One head of a robot's vacuum gripper holds its four suction cups well away from its base plate. Design the post between plate and cup; it also brings the vacuum to the cup. Four per gripper make 1000 a year.

Take the plate's face as zero. An M5 screw comes through a 5.5 mm slot in the plate and stands out 6 mm. The cup has a G1/8 nipple with a 6 mm long thread and a 17 mm hexagon, and its lip lies 20 mm beyond the hexagon's seat. The lip must stand 94 mm from the plate.

A 4 mm hose arrives near the plate, about 15 mm up, through an M5 fitting with an 8 mm hexagon. It normally comes from the front, but users may lead it in from either side. M5 plugs with 9 mm heads are at hand.

Each cup carries a quarter of a 5 kg plate in any attitude, with 1 g of acceleration on top. Coolant is everywhere, and weight counts.

The cup's height leaves 74 mm for the post. It is turned from 22 mm aluminium bar, which seats the whole 17 mm hexagon, 19.6 mm over its corners. Anodising protects it from coolant.

The foot has an M5 thread 8 mm deep, for the screw's 6 mm. From the other end an 8.8 mm hole under the G1/8 thread runs down to the ports. About 1.5 mm of solid metal remains between the two drill points, so no air leaks past the screw.

Three M5 ports open into the bore 15 mm up, at the front and both sides. The hose takes one and plugs shut the other two, so the hose can be led in from any of the three. Each port has a 12 mm spot face, 9.5 mm from the axis, to seat the fitting or plug.

Sideways the cup pulls with 5 × 19.6 / 4 = 25 N. That is 2.3 N m at the foot, and the stress in the post is only a few MPa.

The model, in CadQuery:

```python
"""Long stem."""

import math
import cadquery as cq

PITCH = {5: 0.8, 9.73: 0.907}  # ISO 261, coarse
PIPE_THREAD = 9.73  # G1/8
LEAD_IN = 0.5
DRILL_POINT = 140

STEM_D, STEM_LENGTHS, STEM_PORT, STEM_FLAT = 22, (26, 74), 15, 9.5


def tapped(face, d, depth, drilled=0):
    """The cutter of a tapped hole in a face. drilled: how deep the drill goes under a tap."""
    drill = round(d - PITCH[d] + 0.01, 1)
    drilled = drilled or depth + 2 * PITCH[d]
    point = drill / 2 / math.tan(math.radians(DRILL_POINT / 2))
    hole = (
        cq.Workplane("XZ")
        .polyline([
            (0, 0),
            (d / 2, 0),
            (d / 2, -depth),
            (drill / 2, -depth),
            (drill / 2, -drilled),
            (0, -drilled - point),
        ])
        .close()
        .revolve(360, (0, 0, 0), (0, 1, 0))
    )
    return cq.Workplane(obj=hole.val().moved(face.location))


STEM_FACES = (
    cq.Plane((STEM_FLAT, 0, STEM_PORT), (0, 1, 0), (1, 0, 0)),
    cq.Plane((0, STEM_FLAT, STEM_PORT), (1, 0, 0), (0, 1, 0)),
    cq.Plane((0, -STEM_FLAT, STEM_PORT), (1, 0, 0), (0, -1, 0)),
)

length = STEM_LENGTHS[1]

result = cq.Workplane("XY").circle(STEM_D / 2).extrude(length).faces("|Z").edges().chamfer(LEAD_IN)

# end holes
result = result.cut(tapped(cq.Plane((0, 0, 0), (1, 0, 0), (0, 0, -1)), 5, 8))
result = result.cut(
    tapped(cq.Plane((0, 0, length), (1, 0, 0), (0, 0, 1)), PIPE_THREAD, 7.5, length - STEM_PORT + 1.5)
)

# side ports; the hose takes one port, and plugs shut the others
for port in STEM_FACES:
    result = result.cut(cq.Workplane(port).circle(12 / 2).extrude(STEM_D / 2))
    result = result.cut(tapped(port, 5, 7.5, 9))
```
